- Job: the lower of two moving segments in a prosthetic finger. It turns 90° at the knuckle and carries the fingertip.
- Datum: knuckle axis; x along it, y to the back of the hand, z to the tip, finger straight.
- Knuckle: 4.46 mm journal, x -7.5 to 0.7, between a screw's 6.9 mm collar and a 7.6 mm flange. The fixed arm beside it has radius 5 and fills x 1.5 to 8. It runs on to radius 3.3 round y -10.8, z -9.6, and flares to the finger's base at y -18.4, z -14.4; the segment must clear it at every angle.
- Actuator rod: eye 3.4 mm thick at y 9, z -10.5, on a screw's 3 mm shank; 50 N. The screw's M2 end holds in an insert 3 mm across and 3 mm long, x -5 to -2.
- Fixed stop at 0°: face y 5.3, z -10 to -6.
- Fingertip: fork 5 mm wide, x -2 to 3, on a 4.46 mm sleeve at y -5, z 47; it bends 87°.
- A bowed link about 5 mm thick runs from y -10, z -8.5 to y 8.5, z 39.5, within x -5 to 1.3, and out to x 4.8 at its upper end, where a screw's head stands out to x 6.65. It must pass through freely at every angle.
- 10 N sideways, 52 mm beyond the fingertip's joint.
- Neighbouring fingers leave 17.5 mm of width.
- It touches wet and smooth objects. 200 a year.

A link has to cross this segment from its palm side to its back while everything turns, so it cannot be a closed tube. I join a rounded pad in front and a tongue behind by a single side wall, from x 2 outward, and leave the other side open for the link. A groove in the pad takes the link when the finger is shut.

The knuckle barrel is 8 mm long and 8.6 mm across, which leaves 2 mm of wall round a 4.5 mm bore. Behind it a forked lever holds the rod's eye; its front is flat to lie on the stop.

The upper eye is 4.6 mm thick, 0.2 mm clear on each side of the fork. A side push puts 10 × 52 = 520 N mm on it, so its neck is blended into the pad.

PA12 by nylon powder printing makes the undercuts in one piece. The bores are reamed parallel, and a soft polyurethane coat over the paint gives grip.

The model, in FreeCAD:

```python
"""First segment."""

import math

import FreeCAD as App
import Part
from FreeCAD import Vector

GAP, PLAY = 0.3, 0.2  # between printed faces that pass each other; between an eye and each prong of its fork
BORE_EDGE, FLARE = 0.15, 0.5  # chamfer on a running bore; on a fork's prongs
EYE_R, BARREL_R = 3.7, 4.1  # link eyes and lugs; the barrel of a middle joint
SHORT_LUG = 3
BORE_D = 4.5  # an eye that runs on a sleeve: reamed after printing, so never smaller than this
LONG = 7
PROUD = 0.2
EYE_SLOT = 4
EYE_BORE = 3
SHOULDER_L = 8
SMALL_INSERT_D = 3
ARM_X, ARM_R, KNUCKLE_R = (1.5, 8), 5, 4.3
KNUCKLE_L, KNUCKLE_FLOAT = 8, 0.1
FLANGE_T = 0.8
KNUCKLE_X = (ARM_X[0] - FLANGE_T - KNUCKLE_FLOAT - KNUCKLE_L, ARM_X[0] - FLANGE_T - KNUCKLE_FLOAT)


def fork(middle, slot, side, play=PLAY, pin=LONG):
    """From where to where along x the parts of a forked pivot lie. A long sleeve or a shoulder screw goes in from that side, through prong and eye, and seats on the insert in the lug."""
    seat = middle - side * slot / 2
    span = lambda a, b: tuple(sorted((seat + side * a, seat + side * b)))
    return dict(lug=span(-SHORT_LUG, 0), slot=span(0, slot), eye=span(play, slot - play), prong=span(slot, pin - PROUD))


MIDDLE_FORK = fork(0.5, 5, 1)
EYE_FORK = fork(0, EYE_SLOT, 1, pin=SHOULDER_L)
KNUCKLE = (0, 0)
ROD, MIDDLE = (9, -10.5), (-5, 47)
SEGMENT = [(-5, -3.6, 5.6, -9, 11.6, 4), (0.5, -7, 7.3, -10, 12, 3.6), (8, -7.5, 7.7, -12, 11.8, 3.4), (19, -7.7, 7.8, -13.7, 11.6, 3.4), (30, -7.8, 7.8, -13, 11.4, 3.4), (41.5, -7.6, 7.6, -11.2, 11, 3.4)]
FRONT = [(6, -6), (5.3, 1.6), (3.4, 4.3), (-7.4, 14), (-12, 16), (-15, 21)]  # the underside, which clears the base
MOUTH = [(1.5, 43), (-4.6, 28), (-4.3, 21), (7, 21), (10, 28.5), (16, 30)]  # between pad and tongue
PASSAGE = [(-16, 15), (-10.8, 19), (-4.6, 28), (7.4, 22), (4.4, 8), (4.4, 0), (-16, 0)]  # the link's way in from the side
GROOVE = [(-10.6, 16), (-7.2, 27), (-2, 43), (6, 43), (6, 16)]  # takes the link when the finger is shut
NECK = [(-8.9, 47), (-8.9, 42.8), (-10, 41), (-10, 38), (-3.8, 38), (-2.2, 42.5), (-1.2, 47)]
TONGUE, TONGUE_FROM = (19, 29), 2.5
STOP_Z = 5.6
PASSAGE_X, GROOVE_X = 2, -5.4  # the side wall begins; the groove's far side
SEGMENT_ROUND, SEGMENT_EDGE, PAD_EDGE, NECK_BLEND = 3, 1.5, 1.8, 1.1
HEEL_Z = (-10, -6)  # open, both prongs of a digit's lever lie on a heel of its base, so that a push on the hand passes the actuator by

SIDE_VIEW = App.Rotation(Vector(1, 1, 1), 120)  # drawn in y and z, normal +x
FRONT_VIEW = App.Rotation(Vector(1, 0, 0), 90)  # drawn in x and z, normal -y


def flowing(rows, count):
    """Rows at even steps, on smooth curves through the given ones that never overshoot them."""
    steps = [math.hypot(b[0] - a[0], max(abs(v - u) for u, v in zip(a[1:5], b[1:5]))) for a, b in zip(rows, rows[1:])]
    rates = [[(v - u) / h for u, v in zip(a, b)] for a, b, h in zip(rows, rows[1:], steps)]
    slopes = [rates[0], *([2 * p * q / (p + q) if p * q > 0 else 0 for p, q in zip(a, b)] for a, b in zip(rates, rates[1:])), rates[-1]]
    out = []
    for i in range(count):
        s, k = i * sum(steps) / (count - 1), 0
        while k < len(steps) - 1 and s > steps[k]:
            s, k = s - steps[k], k + 1
        t, h = s / steps[k], steps[k]
        out.append([(1 + 2 * t) * (1 - t) ** 2 * a + t * (1 - t) ** 2 * h * p + t * t * (3 - 2 * t) * b + t * t * (t - 1) * h * q for a, b, p, q in zip(rows[k], rows[k + 1], slopes[k], slopes[k + 1])])
    return out


def round_points(row, count):
    """Points round the section of one row, from the middle of its back."""
    z, x0, x1, y0, y1, n = row
    points = []
    for k in range(count):
        turn = math.radians((90 + 360 * k / count) % 360)
        c, s = math.cos(turn), math.sin(turn)
        r = (abs(c) ** n + abs(s) ** n) ** (-1 / n)
        points.append(Vector((x0 + x1) / 2 + (x1 - x0) / 2 * r * c, (y0 + y1) / 2 + (y1 - y0) / 2 * r * s, z))
    return points


def closed(points):
    curve = Part.BSplineCurve()
    curve.interpolate(Points=points, PeriodicFlag=True, Parameters=[float(i) for i in range(len(points) + 1)])
    return Part.Wire([curve.toShape()])


def sculpted(rows, count=14, points=20):
    """A smooth solid along z through its rows."""
    return Part.makeLoft([closed(round_points(row, points)) for row in flowing(rows, count)], True, False, False, 8)


def outline(points, radius=0, corners=()):
    """A polygon with rounded corners at the points given."""
    ends, arcs = [], []
    for i, point in enumerate(points):
        p = Vector(*point, 0)
        if point not in corners:
            ends.append((p, p))
            arcs.append(None)
            continue
        a = (Vector(*points[i - 1], 0) - p).normalize()
        b = (Vector(*points[(i + 1) % len(points)], 0) - p).normalize()
        half = a.getAngle(b) / 2
        start, end = p + a * (radius / math.tan(half)), p + b * (radius / math.tan(half))
        middle = p + (a + b).normalize() * (radius / math.sin(half) - radius)
        ends.append((start, end))
        arcs.append(Part.Arc(start, middle, end).toShape())
    edges = []
    for i, arc in enumerate(arcs):
        if arc:
            edges.append(arc)
        edges.append(Part.LineSegment(ends[i][1], ends[(i + 1) % len(ends)][0]).toShape())
    return Part.Face(Part.Wire(edges))


def strut(*discs):
    """Discs (centre, radius), each joined to the next by their tangents."""
    right, left = [], []
    for (a, ra), (b, rb) in zip(discs, discs[1:]):
        way, spread = math.atan2(b[1] - a[1], b[0] - a[0]), math.acos((ra - rb) / math.dist(a, b))
        right.append(way - spread)
        left.append(way + spread)
    arcs = [(discs[0], left[0], right[0] + 2 * math.pi)]
    arcs += zip(discs[1:-1], right, right[1:])
    arcs.append((discs[-1], right[-1], left[-1]))
    arcs += reversed(list(zip(discs[1:-1], left[1:], left)))
    rim = lambda c, r, turn: Vector(c[0] + r * math.cos(turn), c[1] + r * math.sin(turn), 0)
    rims = [[rim(c, r, turn) for turn in (start, (start + end) / 2, end)] for (c, r), start, end in arcs]
    edges = []
    for here, after in zip(rims, rims[1:] + rims[:1]):
        edges.append(Part.Arc(*here).toShape())
        edges.append(Part.LineSegment(here[2], after[0]).toShape())
    return Part.Face(Part.Wire(edges))


def plate(face, x0, x1, view=SIDE_VIEW):
    """A view drawn out from x0 to x1 along its normal."""
    solid = face.extrude(Vector(0, 0, x1 - x0))
    solid.Placement = App.Placement(view.multVec(Vector(0, 0, x0)), view)
    return solid


def bore(pin, d, x0, x1):
    """A hole along a pin's axis, with a lead-in at each mouth."""
    r, edge = d / 2, BORE_EDGE
    profile = [(x0, 0), (x0, r + edge), (x0 + edge, r), (x1 - edge, r), (x1, r + edge), (x1, 0), (x0, 0)]
    face = Part.Face(Part.makePolygon([Vector(x, pin[0] + h, pin[1]) for x, h in profile]))
    return face.revolve(Vector(0, *pin), Vector(1, 0, 0), 360)


def flare(pin, slot, r=EYE_R):
    """The lead-in of a fork, whose mouth faces down."""
    x0, x1 = slot
    funnel = [(x0 + FLARE / 2, r - 3 * FLARE), (x1 - FLARE / 2, r - 3 * FLARE), (x1 + 1.5 * FLARE, r + FLARE), (x0 - 1.5 * FLARE, r + FLARE)]
    points = [Vector(x, pin[0] - r, pin[1] - h) for x, h in funnel]
    return Part.Face(Part.makePolygon(points + points[:1])).extrude(Vector(0, 2 * r, 0))


(x0, x1), top = MIDDLE_FORK["eye"], SEGMENT[-1][0]
left, right = x0 - NECK_BLEND - 0.1, x1 + NECK_BLEND + 0.1
front_view = [(x0, top + 9), (x0, top), (left, top), (left, top - 9), (right, top - 9), (right, top), (x1, top), (x1, top + 9)]
neck = plate(outline(NECK, 2, NECK[1:2]), -10, 10)
neck = neck.common(plate(outline(front_view, NECK_BLEND, [(x0, top), (x1, top)]), -20, 20, FRONT_VIEW))

part = sculpted(SEGMENT, 12, 24)
part = part.makeFillet(PAD_EDGE, [e for e in part.Edges if e.CenterOfMass.z > top - 0.1])
part = part.cut(plate(outline([*FRONT, (-20, FRONT[-1][1]), (-20, FRONT[0][1])], SEGMENT_ROUND, FRONT[1:-1]), -10, 10))
# the rim of the underside
rim_edges = [e for e in part.Edges if isinstance(e.Curve, Part.BSplineCurve) and STOP_Z + 1 < e.CenterOfMass.z < FRONT[-1][1] and e.CenterOfMass.y < 5]
part = part.makeFillet(SEGMENT_EDGE, rim_edges)
part = part.cut(plate(outline([*MOUTH, (MOUTH[-1][0], MOUTH[0][1])], SEGMENT_ROUND + 1, MOUTH[1:4]), -10, 10))

# the middle joint's eye, on its neck, which is blended into the pad
barrel = Part.makeCylinder(BARREL_R, x1 - x0, Vector(x1, *MIDDLE), Vector(-1, 0, 0))
part = part.fuse(neck.fuse(barrel).removeSplitter()).removeSplitter()

# the link's room
passage = plate(outline(PASSAGE, SEGMENT_ROUND, PASSAGE[1:2]), -10, PASSAGE_X)
groove = plate(outline(GROOVE), GROOVE_X, PASSAGE_X)
part = part.cut(passage.fuse(groove).removeSplitter())

# the tongue's round end
ellipse = Part.Ellipse(Vector(0, TONGUE_FROM, TONGUE[1]), Vector(8.2, TONGUE_FROM, TONGUE[0]), Vector(0, TONGUE_FROM, TONGUE[0]))
tongue = Part.Face(Part.Wire([ellipse.toShape()])).extrude(Vector(0, 15, 0))
part = part.cut(Part.makeBox(20, 15, 20, Vector(-10, TONGUE_FROM, TONGUE[0])).cut(tongue))

# knuckle barrel and its web
part = part.fuse(plate(strut((KNUCKLE, KNUCKLE_R), ((6.5, 1.5), KNUCKLE_R + 0.4)), *KNUCKLE_X))

# lever for the actuator's rod, flat in front, where it lies on the heel
lever = strut((ROD, EYE_R), ((ROD[0], HEEL_Z[1]), EYE_R), ((ROD[0] - 0.2, 0), EYE_R - 0.6))
part = part.multiFuse([plate(lever, *EYE_FORK["lug"]), plate(lever, *EYE_FORK["prong"])])
arm_x = ARM_X[0] - GAP
part = part.cut(Part.makeCylinder(ARM_R + GAP, 10 - arm_x, Vector(arm_x, *KNUCKLE), Vector(1, 0, 0)))

part = part.cut([
    bore(KNUCKLE, BORE_D, *KNUCKLE_X),
    bore(MIDDLE, BORE_D, *MIDDLE_FORK["eye"]),
    bore(ROD, SMALL_INSERT_D, *EYE_FORK["lug"]),
    bore(ROD, EYE_BORE, *EYE_FORK["prong"]),
    flare(ROD, EYE_FORK["slot"]),
])

result = part
Part.show(result)
```
